The lid of a large stock pot is lifted by two of these, on opposite sides of its skirt. Turned over, the lid becomes a pan, carried by the same two handles. Heights are from the skirt's lower edge, lid in place; radii are from the pot's axis.

- Skirt: 182.25 mm outside radius, straight to 28 mm, then rounding into the top at 34 mm.
- Four soft copper rivets, 4 mm in the shank, at 16.5 mm height and at ±12.5° and ±20.5° from the handle's middle. Their tails are closed on this part with a snap, into domes 7 mm across.
- Load: 60 N on one grip, up or down.
- Fingers in a cloth need 40 mm between grip and skirt.
- The pot's own grip may lie directly below, its top at −56 mm; keep 30 mm clear of it.
- As a pan, the grips should stand above the open edge, away from the table.
- Reach: 275 mm at most.
- Steam, heat and hand polishing; 600 a year.

For the pan, the grip has to lie beyond the skirt's open edge, so the loop reaches outward and dips 28° below level. The grip's middle is then 13 mm below the edge and becomes the high point when the lid is turned over. It clears the skirt by 46 mm and the pot's grip by 37 mm.

I cast the handle in CC754S brass by lost wax, which forms the curved feet and the loop together. The grip is 13 mm thick and the legs 8 to 9 mm. With 30 N a leg they see less than 20 MPa.

Two separate feet, 4 mm thick and joined only by the loop, each take two rivets: one in a broad lobe, one in a rounded toe. The waist between them is nicked on both sides.

The 4.1 mm holes are drilled after casting. Each lies in a shallow dish, 11.5 mm wide, sunk with a 118° drill point, which takes the rivet's tail and leaves 1.5 mm of full-bore hole beneath.

CAD program (FreeCAD, mm):

```python
"""Lid handle. z = 0 is at the rivets' height, 16.5 mm above the skirt's lower edge; the z axis is the pot's."""

import FreeCAD as App
import Part
from FreeCAD import Vector
from math import cos, hypot, pi, radians, sin, tan

BODY_R = 179
LID_T = 2  # thick enough to countersink
LID_PLAY = 1.25  # a side
LID_BORE_R = BODY_R + LID_PLAY
LID_R = LID_BORE_R + LID_T
FOOT_T = 4
LOBE_X, LOBE_LONG, LOBE_HIGH, LOBE_ARC = 34.5, 17, 12.5, 130
TOE_X, TOE_R, TOE_ARC = 64.5, 10.5, 125
WAIST_X, WAIST = 53, 13.5
NICK, NICK_PITCH = 3, (9.5, 18)
FOOT_ROUND, FOOT_BLEND = 1.2, 1.5
LID_RIVETS = (-20.5, -12.5, 12.5, 20.5)  # degrees round the skirt
LID_LOOP_ROOT = (-184, -2)
LID_LOOP_LEAN = 118  # from upright
LID_LOOP = [  # across, along, wide, deep: from the root to the middle of the grip
    (24.5, -5, 9.5, 10), (25, 3, 9, 9.5), (29.5, 12, 8.5, 9), (35.5, 22, 8, 8.5), (37.5, 33, 8, 8.5),
    (35, 45, 8.5, 8.5), (27, 53.5, 10, 10), (14.5, 57, 12, 12), (0, 58, 13, 13)]
LID_HOLE, LID_SINK = 4.1, 11.5  # the hole is for a 5/32 in shank
DISH_ANGLE, DISH_STEP = 118, 0.25  # the lid handle's countersink is a shallow dish, sunk with a drill's point


def radial(angle, r):
    """A place at radius r, turned by angle from the front; its z axis points outward."""
    turn = App.Placement(Vector(0, 0, 0), App.Rotation(Vector(0, 0, 1), angle))
    return turn * App.Placement(Vector(0, -r, 0), App.Rotation(Vector(1, 0, 0), 90))


def loop_rows(half):
    return [(-x, *rest) for x, *rest in half] + half[-2::-1]


def loop_plane(root, lean):
    return App.Placement(Vector(0, *root), App.Rotation(Vector(1, 0, 0), 90 + lean))


def loop(half, plane):
    """A loop that lies in plane, lofted through oval sections."""
    rows = loop_rows(half)
    points = [Vector(x, y, 0) for x, y, *_ in rows]
    params = [0.0]  # chord lengths along the path
    for p, q in zip(points, points[1:]):
        params.append(params[-1] + p.distanceToPoint(q))
    curve = Part.BSplineCurve()
    curve.interpolate(Points=points, Parameters=params)
    path = curve.toShape()
    x_dir = Vector(0, 0, -1)
    sections = []
    for point, (_, _, wide, deep), u in zip(points, rows, params):
        normal = path.tangentAt(u)
        across = App.Placement(point, App.Rotation(x_dir, normal.cross(x_dir), normal))
        section = Part.Wire([Part.Ellipse(Vector(0, 0, 0), deep / 2, wide / 2).toShape()])
        section.Placement = plane * across
        sections.append(section)
    return Part.makeLoft(sections, True, False, False, 8)


def cylinder(height, r):
    """An upright cylinder, centred on the origin."""
    return Part.makeCylinder(r, height, Vector(0, 0, -height / 2))


def curved_plate(outline, r, thickness, rounding):
    """The outline laid on a wall of radius r, with its front edges rounded."""
    plate = (
        outline.extrude(Vector(0, -2 * r, 0))
        .common(cylinder(r, r + thickness))
        .cut(cylinder(r, r))
    )
    front = [
        e for e in plate.Edges
        if hypot(e.CenterOfMass.x, e.CenterOfMass.y) > r + 0.75 * thickness
    ]
    return plate.makeFillet(rounding, front)


def blended(plate, bow, r, blend):
    """A loop blended into its plate."""
    body = bow.cut(cylinder(r, r + 1)).fuse(plate)
    skin = min(body.Faces, key=lambda f: f.CenterOfMass.y)  # the loop's skin
    roots = [
        e for e in skin.Edges
        if hypot(e.CenterOfMass.x, e.CenterOfMass.y) < r + 2 * FOOT_T
    ]
    return body.makeFillet(blend, roots)


def lid_handle_casting():
    toe_end = radians(TOE_ARC)
    lobe_start = radians(180 - LOBE_ARC)
    toe_x, toe_z = TOE_X + TOE_R * cos(toe_end), TOE_R * sin(toe_end)
    toe = Part.Arc(
        Vector(toe_x, 0, -toe_z), Vector(TOE_X + TOE_R, 0, 0), Vector(toe_x, 0, toe_z)
    ).toShape()
    curve = Part.BSplineCurve()
    curve.interpolate(
        Points=[
            Vector(toe_x, 0, toe_z),
            Vector(WAIST_X, 0, WAIST / 2),
            Vector(LOBE_X + LOBE_LONG * cos(lobe_start), 0, LOBE_HIGH * sin(lobe_start)),
        ],
        InitialTangent=Vector(-sin(toe_end), 0, cos(toe_end)),
        FinalTangent=Vector(-LOBE_LONG * sin(lobe_start), 0, LOBE_HIGH * cos(lobe_start)).normalize(),
    )
    waist = curve.toShape()
    lobe = Part.Ellipse(
        Vector(LOBE_X + LOBE_LONG, 0, 0), Vector(LOBE_X, 0, LOBE_HIGH), Vector(LOBE_X, 0, 0)
    ).toShape(lobe_start, pi)
    origin, up = Vector(0, 0, 0), Vector(0, 0, 1)
    outline = Part.Face(Part.Wire([toe, waist, lobe, lobe.mirror(origin, up), waist.mirror(origin, up)]))
    foot = curved_plate(outline, LID_R, FOOT_T, FOOT_ROUND)
    feet = foot.fuse(foot.mirror(origin, Vector(1, 0, 0)))
    bow = loop(LID_LOOP, loop_plane(LID_LOOP_ROOT, LID_LOOP_LEAN))
    d = NICK * 2 ** 0.5 / 2
    diamond = Part.Face(Part.makePolygon([
        Vector(d, 0, 0), Vector(0, 0, d), Vector(-d, 0, 0), Vector(0, 0, -d), Vector(d, 0, 0)]))
    nick = diamond.extrude(Vector(0, -(LID_R + FOOT_T), 0))
    nicks = [  # two nicks on each side of the waists
        nick.translated(Vector(waist_x + i * NICK_PITCH[0] / 2, 0, j * NICK_PITCH[1] / 2))
        for waist_x in (-WAIST_X, WAIST_X) for i in (-1, 1) for j in (-1, 1)
    ]
    return blended(feet, bow, LID_R, FOOT_BLEND).cut(nicks)


sink_depth = (LID_SINK - LID_HOLE) / 2 / tan(radians(DISH_ANGLE / 2))
rivet_hole = Part.Face(Part.makePolygon([
    Vector(x, 0, z) for x, z in [
        (0, -2 * FOOT_T), (LID_HOLE / 2, -2 * FOOT_T), (LID_HOLE / 2, -sink_depth),
        (LID_SINK / 2, 0), (LID_SINK / 2, 2 * FOOT_T), (0, 2 * FOOT_T), (0, -2 * FOOT_T)]
])).revolve(Vector(0, 0, 0), Vector(0, 0, 1), 360)

part = lid_handle_casting()
for angle in LID_RIVETS:
    hole = rivet_hole.copy()
    hole.Placement = radial(angle, LID_R + FOOT_T - DISH_STEP)
    part = part.cut(hole)

result = part
Part.show(result)
```
